Under a robot's gripper hang two suction bars, end to end. A carrier joins them and is guided by swinging links. Datum: the centre of the bars' top face; y along the bars.

- Bars: each 470 mm long and 40 mm wide, meeting at y 0. M5 threads at x ±14.5 and y ±30, ±153 and ±305.
- Link pins 12 mm, along x, at y −177.4 and +97.6, 11 mm up. They turn in bushes of 14 mm outside diameter, whose flanges bear 25 mm either side of centre.
- On top: a rod with M8 thread at y 136, which hangs from a buffer on the bracket and carries all the weight at rest; a stop block with one M5 screw at x −7, y −107; a vacuum nipple M5 at x −13.5, y −266, feeding the bars below.
- Bars and strip weigh about 34 kg per metre.
- The bracket's underside is 53 mm above the bars at rest.
- 400 a year.

The two bars only meet at the middle, so the carrier alone keeps them in line. It is one bar of 6061-T6, milled to 630 × 50 × 22 mm, long enough to reach the outermost screws at 305 mm.

The links slope, so at rest the rod at y 136 holds all the weight, and the bars overhang it. Most stressed is the section through the two sunk screws at y 153, 317 mm from the bars' end. The overhang bends it with 34 × 9.81 × 0.317² / 2 = 17 N m. It has 2,740 mm³, so the stress is 6 MPa. Thickness follows from the 14 mm bush holes, which need their 4 mm of metal above and below.

Twelve M5 screws enter from above, their heads sunk 5.5 mm, just below the top face. Rod and block screw into blind threads. The nipple's hole goes on through to the bars as a 4.2 mm duct. The ends have shallow pockets with two 5.5 mm holes each. Top edges and corners are chamfered.

The model, in CadQuery:

```python
"""Bar carrier. The origin lies 244 above the brief's datum: the bars' top face is at z = -244."""

import math
import cadquery as cq


def polar(radius, angle, centre=(0, 0)):
    return (centre[0] + radius * math.cos(math.radians(angle)), centre[1] + radius * math.sin(math.radians(angle)))


def grid(first, second):
    return [(a, b) for a in first for b in second]


PITCH = {5: 0.8, 8: 1.25}  # ISO 261 coarse
CLEAR = {5: 5.5}  # ISO 273
SINK = {5: 9.5}  # counterbores for ISO 4762
BRACKET_TOP = -171
BRACKET_T = 20
TOOL_W = 50
CARRIER_TOP, CARRIER_T, CARRIER_L = -222, 22, 630
LINK_L = 100
UPPER_PINS = [(y, BRACKET_TOP - BRACKET_T / 2) for y in (-92, 183)]
LINK_ANGLE = math.degrees(math.asin((BRACKET_TOP - BRACKET_T / 2 - CARRIER_TOP + CARRIER_T / 2) / LINK_L))
LOWER_PINS = [polar(LINK_L, 180 + LINK_ANGLE, p) for p in UPPER_PINS]
BUSH_D = 14  # flanged bush: outside
BAR_TOP = CARRIER_TOP - CARRIER_T
INLET_Y = 266
BAR_SCREWS = grid((-14.5, 14.5), (-305, -153, -30, 30, 153, 305))
BAR_SCREW_M, BAR_SCREW_SUNK = 5, 5.5
END_POCKET, END_HOLES = (18, 68, 3), (274, 303)
BUFFER_Y = 136
BLOCK_AT = (-7, -107)
NIPPLE_AT = (-13.5, -INLET_Y)

ROD_THREAD = (8, 14)
CARRIER_EDGE = 1.5

carrier = (
    cq.Workplane("XY", origin=(0, 0, BAR_TOP))
    .rect(TOOL_W, CARRIER_L)
    .extrude(CARRIER_T)
    .edges("|Z")
    .chamfer(3)
    .faces(">Z")
    .edges()
    .chamfer(CARRIER_EDGE)
)

# end pockets, open at the carrier's ends
carrier = (
    carrier.faces(">Z")
    .workplane(origin=(0, 0, CARRIER_TOP))
    .pushPoints([(0, way * CARRIER_L / 2) for way in (-1, 1)])
    .slot2D(2 * END_POCKET[1], END_POCKET[0], 90)
    .cutBlind(-END_POCKET[2])
)

# screw holes and threads from the top
carrier = (
    carrier.faces(">Z")
    .workplane(origin=(0, 0, CARRIER_TOP))
    .pushPoints(BAR_SCREWS)
    .cboreHole(CLEAR[BAR_SCREW_M], SINK[BAR_SCREW_M], BAR_SCREW_SUNK)
    .pushPoints([(0, way * y) for way in (-1, 1) for y in END_HOLES])
    .hole(5.5, END_POCKET[2] + 10)
    .pushPoints([(0, BUFFER_Y)])
    .cboreHole(
        ROD_THREAD[0] - PITCH[ROD_THREAD[0]],
        ROD_THREAD[0],
        ROD_THREAD[1] + 2,
        ROD_THREAD[1] + 2 + 2 * PITCH[ROD_THREAD[0]],
    )
    .pushPoints([BLOCK_AT])
    .cboreHole(5 - PITCH[5], 5, 12, 12 + 2 * PITCH[5])
    .pushPoints([NIPPLE_AT])
    .cboreHole(4.2, 5, 12)
)

# cross bores for the link bushes
bores = cq.Workplane("YZ").pushPoints(LOWER_PINS).circle(BUSH_D / 2).extrude(TOOL_W / 2, both=True)

result = carrier.cut(bores)
```
